- One side of a streamlined underwater fin; it hides a controller box and the leads that pass before and behind it.
- The same piece must fit both sides: 400 a year.
- Datum: the fin's mid-plane is z 0; x runs along the flow and y along the fin's height, from the centre.
- Central block: 107 long, 72 high, its face at z 7.
- Controller box on that block: 97.6 × 65.6, corners R10, up to z 10.8.
- Threads in the block: M3 at x ±50, y ±32.
- Front leads: one sleeve 12.6 across, centred on z 0 at x −68 where it enters, running along y.
- Rear leads: two of 6.4 and one of 4, between the block and x 80.
- Salt water, sand, knocks in transport. Low drag matters.

Low drag asks for a thin section with rounded ends. The box reaches z 10.8; 0.2 mm of play and 2 mm of metal put the outside at z 13. The flat middle is 112 mm long and runs into arcs of 36.7 mm radius, which end in a blunt edge about 0.35 mm high. The cover is 167.4 mm long.

Milling from 6061-T6 flat bar suits 400 pieces with no tooling, and anodising protects them. The inside follows the outer arcs at 3 mm, up to a flat at z 7. This rests on the block and leaves a channel 14 mm wide between two covers, enough for the 12.6 mm sleeve.

The box's recess also locates the cover, so the screws only hold it down. Their counterbores are 2.6 mm deep and leave 3.4 mm under the heads. The piece is symmetrical about both axes, so one program makes both sides.

The part in FreeCAD (millimetres):

```python
"""Fin cover. z = 0 is the fin's middle plane, where the two covers' ends meet."""

import math

import FreeCAD as App
import Part
from FreeCAD import Vector

BLOCK_T = 14
FIN_H = 72
BOX_L, BOX_H, BOX_T, BOX_R = 97.6, 65.6, 21.6, 10  # controller box, the covers' pilot
FIN_L, FIN_T = 168, 26
FIN_FLAT = 112
COVER_WALL, COVER_LAND, COVER_BLEND = 3, 0.3, 8
COVER_R = (((FIN_L - FIN_FLAT) / 2) ** 2 + (FIN_T / 2) ** 2) / FIN_T
COVER_PLAY = 0.2  # round the controller box
COVER_SCREWS = [(x, y) for x in (-50, 50) for y in (-32, 32)]
COVER_HOLE_D, COVER_SINK_D, COVER_SINK = 3.4, 6, 2.6

centres = [Vector(way * FIN_FLAT / 2, -FIN_H / 2, FIN_T / 2 - COVER_R) for way in (-1, 1)]


def bar(radius, x_top, x_side, bottom):
    """Bar along y with a flat top, round shoulders about the centres and upright sides.

    x_top and x_side are where each shoulder starts and ends, outward from its centre.
    """
    left, right = [
        [c + Vector(way * x, 0, math.sqrt(radius**2 - x**2)) for x in (x_top, (x_top + x_side) / 2, x_side)]
        for way, c in zip((-1, 1), centres)
    ]
    low_left = Vector(left[2].x, left[2].y, bottom)
    low_right = Vector(right[2].x, right[2].y, bottom)
    wire = Part.Wire([
        Part.LineSegment(low_left, low_right).toShape(),
        Part.LineSegment(low_right, right[2]).toShape(),
        Part.Arc(right[2], right[1], right[0]).toShape(),
        Part.LineSegment(right[0], left[0]).toShape(),
        Part.Arc(left[0], left[1], left[2]).toShape(),
        Part.LineSegment(left[2], low_left).toShape(),
    ])
    return Part.Face(wire).extrude(Vector(0, FIN_H, 0))


cover = bar(COVER_R, 0, (FIN_L - FIN_FLAT) / 2 - COVER_LAND, 0)

# for the block and the two cable channels; its upright sides lie below z = 0
room_r = COVER_R - COVER_WALL
room_top = math.sqrt(room_r**2 - (BLOCK_T / 2 - centres[0].z) ** 2)
room = bar(room_r, room_top, (FIN_L - FIN_FLAT) / 2 - COVER_WALL, -BLOCK_T / 2)
top_corners = [
    e for e in room.Edges
    if abs(e.CenterOfMass.z - BLOCK_T / 2) < 1e-4 and abs(e.CenterOfMass.y) < 1e-4
]
room = room.makeFillet(COVER_BLEND, top_corners)
cover = cover.cut(room)

box_l, box_h = BOX_L + 2 * COVER_PLAY, BOX_H + 2 * COVER_PLAY
box_t = BOX_T / 2 + COVER_PLAY
box = Part.makeBox(box_l, box_h, box_t, Vector(-box_l / 2, -box_h / 2, 0))
uprights = [e for e in box.Edges if abs(e.CenterOfMass.z - box_t / 2) < 1e-4]
box = box.makeFillet(BOX_R + COVER_PLAY, uprights)
cover = cover.cut(box)

for x, y in COVER_SCREWS:
    hole = Part.makeCylinder(COVER_HOLE_D / 2, FIN_T / 2 + 1, Vector(x, y, 0))
    sink = Part.makeCylinder(COVER_SINK_D / 2, COVER_SINK + 1, Vector(x, y, FIN_T / 2 - COVER_SINK))
    cover = cover.cut(hole.fuse(sink))

result = cover.removeSplitter()
Part.show(result)
```
